The nose of a running toy rests on one small wheel between two legs. Design the left leg. Datum: front peg's axis at the toy's middle plane, in mm.

1. Body: two split pegs, 5.1 diameter, the second 15 toward the tail. They rise from a pad at 12.8 out. Barbs, 6.0 over both and facing fore and aft, catch at 19.3; tips at 21.1.
2. Wheel: 26.6 diameter, axis 57.1 ahead and 29.3 below. Half width 2.7 at the rim, 3.9 at the hub.
3. Wheel pin, from the far side: 5.1 diameter, upright slot 1.9 wide, barbs 6.0 over both that catch at 7.75; tip at 9.6.
4. Load: 0.3 N in running; a 160 g toy falling 0.8 m.
5. Clips on and off by hand, and looks like a robot's leg with knee and spring.
6. 100,000 a year.
7. Room: from 8.7 above the pegs the body bulges to 18 out. The hind leg turns past at 24 out; its axle is 44.5 behind, level with the pegs, and it reaches 46 from there.

The shoulder sits 12.8 mm out and the wheel's hub ends at 3.9 mm, so the leg has to step inward on its way down. It does so below the knee, where two gussets stiffen the bend against a fall.

I mould it in ABS as a channel with 1.3 mm walls, open toward the body, with a spine along its middle. The mould's parting follows the step.

The peg holes are 5.25 mm, so each barb holds by about 0.37 mm. Recesses of 6.8 mm from outside let the barbs open, and keep the peg tips below the 21.6 mm face.

At the wheel, a cup hides the joint. Its hub face stands at 4.1 mm and leaves the wheel 0.2 mm. The pin snaps through another 5.25 mm hole. A bar across this hole enters the pin's slot. It is only 0.7 mm thick at its edge, so the prongs can still close.

Knee disc and coil loop are moulded on.

The model, in FreeCAD:

```python
"""Left front leg. X runs toward the tail, Y up and Z out from the toy's middle plane."""

import FreeCAD as App
import Part
from FreeCAD import Vector
from math import acos, atan2, cos, degrees, dist, radians, sin, sqrt, tan

THIN_WALL = 1.3  # the leg's walls
RIB = 1.0  # at its free edge
DRAFT = 1.0
RIB_DRAFT = 0.6
LEAD = 0.3  # lead-in chamfers
PEG_PITCH = 15
PEG_PAD = 12.8
PEG_CATCH = 19.3
PIN_HOLE = 5.25
PIN_BAR = 0.7
DISC_EDGE = 0.8
COIL_D = 1.8
LEG_SLOPE, LEG_L, LEG_KNEE = 27.2, 64.2, 37.1
SHOULDER_R, SHOULDER_OUT, SHOULDER_EDGE, SHOULDER_RECESS, PEG_TUBE = 5.8, 21.6, 1.3, 6.8, 7.8
THIGH_R, THIGH_END_R, THIGH_L, THIGH_OUT, THIGH_CROWN = 7.4, 3.9, 25.2, 18.5, (60, 13, 6.4)
SHIN_W, SHIN_OUT, FRONT_KNEE_R, FRONT_KNEE_OUT = 8.5, 16.4, 7, 17.2
JOG, JOG_OUT = (42.5, 50.5), (43.5, 52)  # where the inner and the outer face of the shin step in toward the wheel
GUSSET_AT, GUSSET_T, GUSSET_END = 1.8, 1.4, (55, 8.2)
CUP_IN, CUP_OUT, CUP_R, CUP_RIM, CUP_DISH, CUP_DISH_FLOOR, CUP_STEP, CUP_WELL, CUP_FLOOR = 3.1, 10.4, 11.7, 8.2, 7, 4.9, 8.8, 3.8, 7.7
CUP_HUB = 4.1
CUP_HUB_D = 9.6
LOOP_AT, LOOP_R, LOOP_W, LOOP_H, LOOP_TURN, LOOP_SWEEP, LOOP_RINGS = (5.6, -6.2), 6.3, 4.4, 4.4, -8, 205, (-104, -68, -32)

ORIGIN, X_AXIS, Z_AXIS = Vector(0, 0, 0), Vector(1, 0, 0), Vector(0, 0, 1)


def polar(radius, angle, centre=(0, 0)):
    return centre[0] + radius * cos(radians(angle)), centre[1] + radius * sin(radians(angle))


def bearing(a, b):
    return degrees(atan2(b[1] - a[1], b[0] - a[0]))


def slope(angle):
    return tan(radians(angle))


def along(distance, across=0):
    """A place on the front leg's centre line."""
    return polar(across, LEG_SLOPE + 90, polar(-distance, LEG_SLOPE))


def lines(*points):
    return [Part.makeLine(Vector(*a), Vector(*b)) for a, b in zip(points, points[1:])]


def arc(radius, start, end, centre):
    """An arc from one angle to another."""
    return Part.Arc(*[Vector(*polar(radius, start + (end - start) * t, centre)) for t in (0, 0.5, 1)]).toShape()


def upright(edges):
    """The wire of edges drawn in XY, stood up in the XZ plane."""
    return Part.Wire(edges).rotated(ORIGIN, X_AXIS, 90)


def outline(circles, inset=0):
    """A belt laid round the circles."""
    circles = [(x, y, r - inset) for x, y, r in circles]
    pairs = list(zip(circles, circles[1:] + circles[:1]))
    normals = [bearing(a, b) - degrees(acos((a[2] - b[2]) / dist(a[:2], b[:2]))) for a, b in pairs]
    edges = []
    for (a, b), before, after in zip(pairs, normals[-1:] + normals, normals):
        turn = (after - before) % 360
        edges.append(arc(a[2], before, before + turn, a))
        edges += lines(polar(a[2], after, a), polar(b[2], after, b))
    return Part.Wire(edges)


def oblong(x0, x1, y0, y1, r=0.3):
    return [(x0 + r, y0 + r, r), (x1 - r, y0 + r, r), (x1 - r, y1 - r, r), (x0 + r, y1 - r, r)]


def pad(circles, base, tip, edge=0, inset=0, draft=DRAFT):
    """An outline drawn from base to tip with draft, its tip rounded by edge; with inset, the room inside such a wall."""
    way = 1 if tip > base else -1
    tip -= way * max(inset, 0)
    height = abs(tip - base)
    if len(circles) == 1:
        x, y, r = circles[0]
        solid = Part.makeCone(r - inset, r - inset - height * slope(draft), height, Vector(x, y, base), Vector(0, 0, way))
    else:
        wires = [outline(circles, inset + abs(z - base) * slope(draft)).translated(Vector(0, 0, z)) for z in (base, tip)]
        solid = Part.makeLoft(wires, True, True)
    if edge - inset > 0.1:
        solid = solid.makeFillet(edge - inset, [e for e in solid.Edges if abs(e.CenterOfMass.z - tip) < 0.01])
    return solid


def post(at, d, base, tip, edge=0, draft=DRAFT):
    return pad([(*at[:2], d / 2)], base, tip, edge, draft=draft)


def rib(a, b, thickness, root, tip):
    """A rib from a to b, of that thickness at its free edge."""
    r = thickness / 2 + abs(tip - root) * slope(RIB_DRAFT)
    return pad([(*a, r), (*b, r)], root, tip, draft=RIB_DRAFT)


def turned(profile, at=(0, 0)):
    """A (radius, z) profile revolved about Z."""
    points = [Vector(r, 0, z) for r, z in profile]
    face = Part.Face(Part.makePolygon(points + points[:1]))
    return face.revolve(ORIGIN, Z_AXIS, 360).translated(Vector(*at[:2]))


def bore(at, d, mouth, floor, draft=0):
    """A hole with a lead-in at its mouth; with draft, d is its size at the floor."""
    way = 1 if floor > mouth else -1
    r = d / 2 + abs(floor - mouth) * slope(draft)
    return turned([(0, mouth), (r + LEAD, mouth), (r, mouth + way * LEAD), (d / 2, floor), (0, floor)], at)


def bridge(half, lean, base, top, r):
    """The edges up one leaning side, across the top and down the other side, with both corners rounded."""
    draft = degrees(atan2(lean, top - base))
    x = half - lean - r * slope(45 - draft / 2)
    left, right = (-x, top - r), (x, top - r)
    return [*lines((-half, base), polar(r, 180 - draft, left)),
            arc(r, 180 - draft, 90, left),
            *lines((-x, top), (x, top)),
            arc(r, 90, draft, right),
            *lines(polar(r, draft, right), (half, base))]


def arch(width, base, top, r):
    """A drafted section with its two upper corners rounded."""
    lean = (top - base) * slope(DRAFT)
    return Part.Face(upright(bridge(width / 2, lean, base, top, r) + lines((width / 2, base), (-width / 2, base))))


def hoop(a, b, base, top, r, d):
    """A round bead of diameter d, half sunk in a round-backed bar that is as wide as a to b; its ends reach below base."""
    sunk, lean = 0.15, (top - base) * slope(2)
    half = dist(a, b) / 2 - sunk
    foot = base - 0.5
    path = upright(bridge(half, lean, foot, top - sunk, r - sunk - lean))
    section = Part.Wire(Part.makeCircle(d / 2, Vector(-half, 0, foot), Vector(lean, 0, top - sunk - foot)))
    bead = path.makePipeShell([section], True, False)
    return bead.rotated(ORIGIN, Z_AXIS, bearing(a, b)).translated(Vector((a[0] + b[0]) / 2, (a[1] + b[1]) / 2, 0))


def leg_band(points):
    """A profile of (distance along the front leg, z) drawn right across it."""
    corners = [Vector(-s, -90, z) for s, z in points]
    band = Part.Face(Part.makePolygon(corners + corners[:1])).extrude(Vector(0, 180, 0))
    return band.rotated(ORIGIN, Z_AXIS, LEG_SLOPE)


def behind_front_leg(lift=0):
    """All that lies inboard of the leg's stepped inner face."""
    return leg_band([(-80, -50), (130, -50), (130, CUP_IN + lift), (JOG[1], CUP_IN + lift), (JOG[0], PEG_PAD + lift), (-80, PEG_PAD + lift)])


def cup(inset=0):
    """The dome beside the wheel; with inset, the room inside it."""
    foot, rim = (CUP_R - inset, CUP_IN), (CUP_RIM + 0.4 - inset * 0.7, CUP_OUT - inset)
    # The dome's arc leaves the foot with 3 degrees of draft
    r = dist(foot, rim) ** 2 / 2 / ((foot[0] - rim[0]) * cos(radians(3)) - (rim[1] - foot[1]) * sin(radians(3)))
    centre = polar(r, 183, foot)
    if inset:
        edges = [arc(r, 3, bearing(centre, rim), centre),
                 *lines(rim, (CUP_DISH + 0.5, rim[1]), (CUP_DISH_FLOOR + 0.5, CUP_STEP - inset), (0, CUP_STEP - inset), (0, CUP_IN), foot)]
    else:
        # Both edges of the rim are rounded by 1
        z = CUP_OUT - 1
        outer = (centre[0] + sqrt((r - 1) ** 2 - (z - centre[1]) ** 2), z)
        turn = bearing(centre, outer)
        dip = bearing((CUP_DISH_FLOOR, CUP_STEP), (CUP_DISH, CUP_OUT))
        inner = (CUP_DISH + slope(dip / 2), z)
        edges = [arc(r, 3, turn, centre),
                 arc(1, turn, 90, outer),
                 *lines((outer[0], CUP_OUT), (inner[0], CUP_OUT)),
                 arc(1, 90, 90 + dip, inner),
                 *lines(polar(1, 90 + dip, inner), (CUP_DISH_FLOOR, CUP_STEP), (0, CUP_STEP), (0, CUP_IN), foot)]
    dome = Part.Face(upright(edges)).revolve(ORIGIN, Z_AXIS, 360)
    return dome.translated(Vector(*along(LEG_L)))


def shin(inset=0):
    """The channel from thigh to cup, which steps in below the knee."""
    low = CUP_IN + SHIN_OUT - PEG_PAD - 0.5 - inset
    shift = inset * slope(25)
    top = [(JOG_OUT[0] - shift, SHIN_OUT - inset), (JOG_OUT[1] - shift, low)]
    bar = pad([(*along(s), SHIN_W / 2 + 0.1 - inset) for s in (THIGH_L - 9, LEG_L - 6)], CUP_IN, SHIN_OUT + 1)
    bar = bar.common(leg_band([(0, 0), (LEG_L, 0), (LEG_L, low), top[1], top[0], (0, SHIN_OUT - inset)]))
    if not inset:
        # The upper edges of the side walls, which are the faces that reach down to the foot
        walls = [f for f in bar.Faces if f.BoundBox.ZMin < CUP_IN + 0.1]
        bar = bar.makeFillet(0.7, [e for f in walls for e in f.Edges if e.BoundBox.ZMin > low - 0.1])
    return bar


def loop(inset=0):
    """The mock coil spring under the shoulder."""
    section = arch(LOOP_W - 2 * inset, PEG_PAD, PEG_PAD + LOOP_H - inset, LOOP_W / 2 - 0.3 - inset)
    coil = section.translated(Vector(-LOOP_R, 0, 0)).revolve(ORIGIN, Z_AXIS, LOOP_SWEEP - degrees(inset / LOOP_R))
    return coil.rotated(ORIGIN, Z_AXIS, LOOP_TURN).translated(Vector(*LOOP_AT))


def front_limbs(inset=0):
    crown_r, crown_at, crown_half = THIGH_CROWN
    thigh = [(0, 0, THIGH_R), (*along(crown_at - 7, crown_half + 0.7 - crown_r), crown_r), (*along(THIGH_L), THIGH_END_R), (*along(crown_at - 7, crown_r - crown_half - 0.7), crown_r)]
    return [pad([(0, 0, SHOULDER_R), (PEG_PITCH, 0, SHOULDER_R)], PEG_PAD, SHOULDER_OUT, SHOULDER_EDGE, inset),
            pad(thigh, PEG_PAD, THIGH_OUT, DISC_EDGE, inset),
            pad([(*along(LEG_KNEE), FRONT_KNEE_R + 0.1)], PEG_PAD - 4, FRONT_KNEE_OUT, DISC_EDGE, inset),
            shin(inset), cup(inset), loop(inset)]


def front_leg():
    """What both front legs have."""
    hub = along(LEG_L)
    under = leg_band([(0, 0), (LEG_L, 0), (LEG_L, GUSSET_END[1]), GUSSET_END, (JOG_OUT[0], SHIN_OUT - 0.1), (0, SHIN_OUT - 0.1)])
    gussets = [rib(along(JOG_OUT[0] - 1, way * GUSSET_AT), along(GUSSET_END[0], way * GUSSET_AT), GUSSET_T - 0.2, CUP_IN + 1, SHIN_OUT).common(under)
               for way in (-1, 1)]
    spine = rib(along(PEG_TUBE / 2), along(LEG_L - CUP_HUB_D / 2), RIB - 0.1, SHOULDER_OUT, CUP_IN)
    spine = spine.cut(behind_front_leg(1))

    limbs = front_limbs(THIN_WALL)
    room = limbs[0].multiFuse(limbs[1:]).removeSplitter()
    room = room.cut([spine, post(hub, CUP_HUB_D + 0.2, CUP_STEP, CUP_HUB)])
    room = room.cut(post((0, 0), PEG_TUBE + 0.2, SHOULDER_OUT, PEG_PAD, draft=RIB_DRAFT))
    # The peg tubes run into the shoulder's wall
    room = room.cut(pad(oblong(-SHOULDER_R, PEG_TUBE / 2 + 0.3, -SHOULDER_R, SHOULDER_R), SHOULDER_OUT, THIGH_OUT - THIN_WALL))
    room = room.cut(pad(oblong(PEG_PITCH - PEG_TUBE / 2, PEG_PITCH + SHOULDER_R, -SHOULDER_R, SHOULDER_R, 2), SHOULDER_OUT, PEG_PAD))

    limbs = front_limbs()
    leg = limbs[0].multiFuse(limbs[1:] + gussets).removeSplitter()
    hoops = [hoop(*[polar(LOOP_R + way * LOOP_W / 2, angle, LOOP_AT) for way in (-1, 1)], PEG_PAD, PEG_PAD + LOOP_H, LOOP_W / 2 - 0.3, COIL_D)
             for angle in LOOP_RINGS]
    leg = leg.multiFuse(hoops).removeSplitter()
    leg = leg.cut(room)
    leg = leg.cut(behind_front_leg())
    for x in (0, PEG_PITCH):
        leg = leg.cut([bore((x, 0), PIN_HOLE, PEG_PAD, PEG_CATCH, RIB_DRAFT), post((x, 0), SHOULDER_RECESS, SHOULDER_OUT, PEG_CATCH - 0.05)])
    return leg.cut(post(hub, 2 * CUP_WELL, CUP_STEP, CUP_FLOOR))


x, y = along(LEG_L)
leg = front_leg()
leg = leg.cut(bore((x, y), PIN_HOLE, CUP_HUB, CUP_FLOOR, RIB_DRAFT))
leg = leg.fuse(rib((x, y - PIN_HOLE / 2), (x, y + PIN_HOLE / 2), PIN_BAR, CUP_FLOOR, CUP_HUB + 1.5))  # bar between the pin's prongs, thinned so that they can close

result = leg.removeSplitter()
Part.show(result)
```
